A furnace shutter hangs from this plate, which M6 screws hold under the furnace's base at (-248.5 and 170, -52 and 36.5), (-75, -14 and 36.5) and (70.5, -52 and 14), in mm from the swing axis, inside x -292 to 228 and y -67 to 48. It carries guide shafts with Ø40 heads at (-161, 8) and (109, -10), 35 N m each, an M8 lift rod at (-108.5, 0) pulling 633 N, an air connector (Ø36) at (163, -21.5), a wire outlet (Ø15) at (155, 15), switch brackets at (-212, -27) and (-235, 6.5), an M5 catch bolt at (127, -46), M5 suction nipples above and below at (177.5, 19), and a wire clip on an M4 screw at (190, -10). A plate rises to 2 mm below it with four screw heads 5 mm high, within Ø27 of the axis, and two switches set from above, within 18 of the points at radius 53.5, 180° and -20°; 120 a year, 1.5 kg, clean-room air.

The top face must lie flat on the furnace, so the guides' screws and the lift rod's bolt have to disappear into the thickness. I route the plate from 10 mm 6061 and anodise it. At 470 x 102 it encloses all eight M6 screws. The 479 cm³ blank weighs 1.3 kg; in steel it would be 3.8 kg.

Each guide shaft centres in an Ø11 hole, and four M4 screws on Ø21 go down into its head. Counterbores 4.4 deep sink those screws, and a seat Ø21 x 4.3 sinks the lift rod's bolt. That leaves 5.6 and 5.7 mm of metal to clamp. The bolt's head is 4 high, so with 0.1 of tolerance on head and seat it could stand 0.2 proud of the top face in a seat only 4 deep. At 4.3 it stays at least 0.1 below.

An Ø31 window takes the four rising screw heads with 2 mm to spare. Two slots 9.5 wide, 41.5 between centres, let a key reach the switches' screws over their whole setting range. Brackets, connector and outlet screw into tapped holes, so they need no nuts.

The part in CadQuery (millimetres):

```python
"""Mounting plate."""

import math
import cadquery as cq

PITCH = {2: 0.4, 3: 0.5, 4: 0.7, 5: 0.8, 6: 1, 8: 1.25}
CLEAR = {2: 2.4, 3: 3.4, 4: 4.5, 5: 5.5, 6: 6.6, 8: 9}
COUNTERBORE = {3: (6.5, 3.4), 4: (7.5, 4.4), 5: (9.5, 5.4), 6: (11, 7)}  # across, deep
BLIND = {2: 5, 3: 7, 4: 8, 5: 8.5, 6: 10}  # the usual depth of a blind thread
CORNER = 5.5
PLATE_X, PLATE_Y, PLATE_T = (-274, 196), (-60, 42), 10
PLATE_NOTCH, PLATE_EDGE = (188.5, 0), 0.5
FIXING_D = 6.4
END_FIXINGS = [(x, y) for x in (-248.5, 170) for y in (-52, 36.5)]
MID_FIXINGS = [(-75, 36.5), (-75, -14), (70.5, 14), (70.5, -52)]
END_TAPS = [(190, -10), (190, -52), (-268.5, -52), (-268.5, 24)]  # M4
EDGE_TAPS = (-9.5, 9.5)  # M4, in the front edge
SLOT_R, SLOT_ANGLES, SLOT_SHIFTS = 53.5, (180, -20), (-2, -0.5)  # setting slots, square to a radius of the swing axis
SLOT_L, SLOT_W = 41.5, 9.5  # between centres; the width for the key
PIVOT_WINDOW = 31
GUIDES = [(-161, 8), (109, -10)]
GUIDE_SPIGOT = 11
GUIDE_PCD = 21
GUIDE_MOUTH = 12.4
RAM_AT = (-108.5, 0)
ROD_BOLT_SINK = 4.3  # the bolt's head is 4 high, and must stay below the top face
ROD_BOLT_SEAT = 21
CATCH_AT = (127, -46)
BRACKETS = [(-212, -27), (-235, 6.5)]  # up switch, down switch
BRACKET_SCREWS = 11
CONNECTOR_AT = (163, -21.5)
CONNECTOR_HOLE = 36
CONNECTOR_SCREWS = 34
OUTLET_AT = (155, 15)
OUTLET_HOLE = 15
OUTLET_SCREWS = 21.5
NIPPLE_AT = (177.5, 19)


def circle(d, count, start=0, at=(0, 0)):
    turns = [math.radians(start + 360 * k / count) for k in range(count)]
    return [(at[0] + d / 2 * math.cos(a), at[1] + d / 2 * math.sin(a)) for a in turns]


def square(side, at=(0, 0)):
    return circle(side * math.sqrt(2), 4, 45, at)


GUIDE_SCREWS = [p for at in GUIDES for p in circle(GUIDE_PCD, 4, 0, at)]
BRACKET_HOLES = [(x + s * BRACKET_SCREWS / 2, y) for x, y in BRACKETS for s in (-1, 1)]
PLATE_TAPS = {3: BRACKET_HOLES + square(CONNECTOR_SCREWS, CONNECTOR_AT) + circle(OUTLET_SCREWS, 2, 0, OUTLET_AT), 4: END_TAPS, 5: [CATCH_AT, NIPPLE_AT]}


def tap(part, d, depth=None):
    """A blind thread, its core hole two pitches deeper."""
    depth = depth or BLIND[d]
    return part.cboreHole(d - PITCH[d], d, depth, depth + 2 * PITCH[d])


(x0, x1), (y0, y1), (xn, yn) = PLATE_X, PLATE_Y, PLATE_NOTCH
plate = (
    cq.Workplane("XY")
    .polyline([(x0, y0), (x1, y0), (x1, yn), (xn, yn), (xn, y1), (x0, y1)])
    .close()
    .extrude(PLATE_T)
    .edges("|Z")
    .edges(cq.selectors.NearestToPointSelector((xn, yn, PLATE_T / 2)))
    .fillet(CORNER)
    .faces("|Z")
    .edges()
    .chamfer(PLATE_EDGE)
)

# A key reaches the open switch's screws through the first, the closed switch's through the second.
for angle, shift in zip(SLOT_ANGLES, SLOT_SHIFTS):
    slot = (
        cq.Workplane("XY")
        .transformed(rotate=(0, 0, angle))
        .center(SLOT_R, shift)
        .slot2D(SLOT_L + SLOT_W, SLOT_W, 90)
        .extrude(PLATE_T)
    )
    plate = plate.cut(slot)

plate = plate.faces(">Z").workplane(origin=(0, 0, PLATE_T))
for d, places in ((FIXING_D, END_FIXINGS + MID_FIXINGS), (PIVOT_WINDOW, [(0, 0)]), (CONNECTOR_HOLE, [CONNECTOR_AT]), (OUTLET_HOLE, [OUTLET_AT]),
                  *PLATE_TAPS.items()):
    plate = plate.pushPoints(places).hole(d)
plate = plate.pushPoints(GUIDE_SCREWS).cboreHole(CLEAR[4], *COUNTERBORE[4])
plate = plate.pushPoints([RAM_AT]).cboreHole(CLEAR[8], ROD_BOLT_SEAT, ROD_BOLT_SINK)

# from below, where y runs the other way
plate = (
    plate.faces("<Z")
    .workplane(origin=(0, 0, 0))
    .pushPoints([(x, -y) for x, y in GUIDES])
    .cskHole(GUIDE_SPIGOT, GUIDE_MOUTH, 90)
)

front = plate.faces("<Y").workplane(origin=(0, y0, PLATE_T / 2))
plate = tap(front.pushPoints([(x, 0) for x in EDGE_TAPS]), 4)

result = plate
```
